- Closes a three-leg hub from above, stops the spread legs and carries the lamp's head.
- Heights are from the plane of the leg pivots, which lie 10.5 mm from the axis.
- Below: the hub offers a recess 10.2 mm across, with its floor at −1.2 mm, for centring and seating the cap.
- Two stacked spring rings, each 24 mm outside, 10.5 mm inside and 0.5 mm thick, rest on the legs' balls, which are 5.8 mm across, centred on the pivots, and must clear the cap. The cap holds their inner edge down at +3.65 mm; their outer edge must be free to rise 0.4 mm. They push up with 195 N in all.
- The legs' 4.4 mm necks must stop at 65.5° from vertical. One may push up with about 200 N.
- A 1/4-20 screw from below threads into the cap. Its tip, at +10.4 mm, must project 4.5 to 5.5 mm as a tripod stud.
- On top sits a flat foot 25.5 mm across.
- 200,000 a year, painted surroundings, indoors.

The stop decides the underside. A leg bears on it with about 200 N, so the rim is a cone that lies parallel to the spread neck and touches it along a line, not at an edge.

Zinc die casting forms that cone, the spring room and the boss in one pull. The hole is then drilled and tapped, and the cap painted. The thread runs through 6.7 mm, about five turns.

A narrow land round the boss holds the spring rings at their inner edge. Beyond it the room rises to 4.2 mm, so that they can dish. This leaves 1.3 mm of metal above.

The cap is 5.5 mm high over the pivots, which lets the screw stand out 4.9 mm. The flat top is 27 mm across, enough for the head's foot, with a bevel down to the 33 mm rim.

CAD program (CadQuery, mm):

```python
"""Hub cap."""

from math import cos, radians, tan
import cadquery as cq

UNC_D = 6.35
LEG_SPREAD = 65.5
LEG_NECK_D = 4.4
LEG_BALL_D, PIVOT_R = 5.8, 10.5  # ball ends in the hub
CAP_D, CAP_H, CAP_TOP_D, CAP_BEVEL = 33, 5.5, 27, 1.2
CAP_BOSS_D, CAP_BOSS_L, CAP_ROOM_R, CAP_ROOM_H = 10, 1.2, 13.6, 4.2
PLATE_D = 24
PLATE_T = 0.5
PLATE_PRELOAD = 0.25
PLATE_SEAT_R = 5.8
PLATE_Z = LEG_BALL_D / 2 - PLATE_PRELOAD  # drawn flat, into the balls that dish it


def lean(height, angle):
    return height * tan(radians(angle))


bore = UNC_D

spread = radians(LEG_SPREAD)
stop_r = PIVOT_R + LEG_NECK_D / 2 / cos(spread)  # the rim is a cone on which the spread legs' necks bear
shoulder, room = PLATE_Z + 2 * PLATE_T, PLATE_D / 2 + 0.4
cap = (
    cq.Workplane("XZ")
    .polyline([
        (0, -CAP_BOSS_L),
        (CAP_BOSS_D / 2 - 0.1, -CAP_BOSS_L),
        (CAP_BOSS_D / 2 + 0.1, shoulder),
        (PLATE_SEAT_R, shoulder),
        (PLATE_SEAT_R + 0.3, shoulder + 0.2),
        (room, CAP_ROOM_H),
        (room + 0.1, LEG_BALL_D / 2),
        (CAP_ROOM_R, (stop_r - CAP_ROOM_R) / tan(spread)),
        (stop_r, 0),
        (CAP_D / 2, 0),
        (CAP_D / 2 - lean(CAP_H, 1.5), CAP_H - CAP_BEVEL),
        (CAP_TOP_D / 2, CAP_H),
        (0, CAP_H),
    ])
    .close()
    .revolve(360, (0, 0, 0), (0, 1, 0))
    .edges(cq.selectors.NearestToPointSelector((0, 0, CAP_ROOM_H)))
    .fillet(0.3)
    .edges(cq.selectors.NearestToPointSelector((0, 0, CAP_H - CAP_BEVEL)))
    .fillet(0.8)
    .faces(">Z")
    .workplane(origin=(0, 0, CAP_H))
    .hole(bore)  # 1/4-20 UNC
)

result = cap
```
